Belt tension on a tracked robot is set by pushing a wheel's axle outward with an M6 threaded rod. The rod can't turn. This part moves it and takes its thrust.

- It sits in a window 21 mm wide and 22.4 mm long, cut through a plate 10 mm thick. The rod lies in the plate's middle plane, on the window's long centreline.
- A slot 7 mm wide carries the rod through both ends of the window.
- Thrust along the rod: 600 N.
- It must be adjustable by hand from the plate's face, in steps well under 1 mm, without taking anything apart.
- It lives in mud and water and must still turn after months.
- 360 a year.

A hexagon nut would be hard to reach with a spanner inside the window. I use a round barrel, 20 mm across and 22 mm long, with M6 right through. It stands 5 mm out of the plate on each face, so a 120 degree arc is always exposed there.

Six holes of 3.5 mm round its middle take a tommy bar. They are 60 degrees apart, so one is always within reach, and one step moves the rod by a sixth of a millimetre. At 4.5 mm deep they stop 2.5 mm short of the thread.

The end bears on the plate either side of the slot, on roughly 100 mm2, so 600 N presses with about 6 MPa. Length leaves 0.4 mm of play in the window. It is turned from 303 stainless bar, which cuts freely and doesn't rust tight.

CAD program (CadQuery, mm):

```python
"""Tension nut."""

import cadquery as cq

NUT_D = 20
NUT_L = 22

result = (
    cq.Workplane("XY")
    .circle(NUT_D / 2)
    .extrude(NUT_L)
    .edges("%CIRCLE")
    .chamfer(0.8)
    .faces(">Z")
    .workplane()
    .hole(6)
)

# for a tommy bar
hole = (
    cq.Workplane("YZ", origin=(NUT_D / 2, 0, NUT_L / 2))
    .circle(3.5 / 2)
    .extrude(-4.5)
)
for turn in range(0, 360, 60):
    result = result.cut(hole.rotate((0, 0, 0), (0, 0, 1), turn))
```
